- Turns the steering ring gear of a driverless truck.
- Ring gear: 100 teeth, module 2, 20° pressure angle, 20 mm wide, 120 mm from the pinion's axis.
- Gearbox shaft: 14 mm diameter, 21 long below its shoulder, with a key 5 wide that stands 2 mm proud, and an M5 thread in its end.
- Torque: 37 N m rated, 74 N m peak, in both directions. The ring gear turns 90° either way, so the same teeth work all day.
- Play in the mesh shows as play in the steering; keep it small.
- Quantity: 120 a year.

A centre distance of 120 mm with 100 teeth of module 2 leaves 20 teeth for the pinion, a ratio of 5:1.

At the 20 mm pitch radius the peak torque makes 74 / 0.020 = 3.7 kN. Over 20 mm of common width the root stress is 3,700 / (20 × 2 × 0.32) = 289 MPa, reversing. That calls for C45 with induction-hardened teeth. The blank is turned from bar, broached and hobbed; the bore is ground last, after the heat has moved it.

The pinion is 22 mm wide. It covers the ring gear, and it stands 1 mm past the shaft's end, so a washer under an M5 screw clamps it against the shoulder.

The keyway is 2.3 mm deep and lies under a tooth, with 8.2 mm of steel left to the root circle. The teeth are cut 0.1 mm thin, for backlash.

The model, in CadQuery:

```python
"""Pinion."""

import math
import cadquery as cq

MODULE = 2
PINION_TEETH = 20
BACKLASH = 0.1
PINION_W = 22
PINION_BORE = 14
KEY = 5
KEYWAY = 2.3
LEAD_IN = 0.5


def polar(r, degrees):
    return r * math.cos(math.radians(degrees)), r * math.sin(math.radians(degrees))


def involute_gear(teeth):
    """A 20 degree spur gear with one tooth on +x."""
    pitch = MODULE * teeth / 2
    base, root, tip = pitch * math.cos(math.radians(20)), pitch - 1.25 * MODULE, pitch + MODULE
    involute = lambda r: math.tan(math.acos(base / r)) - math.acos(base / r)
    half = lambda r: math.degrees((math.pi * MODULE / 2 - BACKLASH) / 2 / pitch + involute(pitch) - involute(max(r, base)))
    step = 360 / teeth
    gear = cq.Workplane("XY").moveTo(*polar(root, -half(root)))
    for k in range(teeth):
        mid = k * step
        if k > 0:
            gear = gear.lineTo(*polar(root, mid - half(root)))
        gear = (
            gear.lineTo(*polar(base, mid - half(base)))
            .threePointArc(polar(pitch, mid - half(pitch)), polar(tip, mid - half(tip)))
            .lineTo(*polar(tip, mid + half(tip)))
            .threePointArc(polar(pitch, mid + half(pitch)), polar(base, mid + half(base)))
            .lineTo(*polar(root, mid + half(root)))
        )
    return gear.close()


pinion = (
    involute_gear(PINION_TEETH)
    .extrude(PINION_W)
    .faces(">Z")
    .workplane(origin=(0, 0, PINION_W))
    .cskHole(PINION_BORE, PINION_BORE + 2 * LEAD_IN, 90)
)
keyway = cq.Workplane("XY").box(PINION_BORE / 2 + KEYWAY, KEY, PINION_W, centered=(False, True, False))

result = pinion.cut(keyway)
```
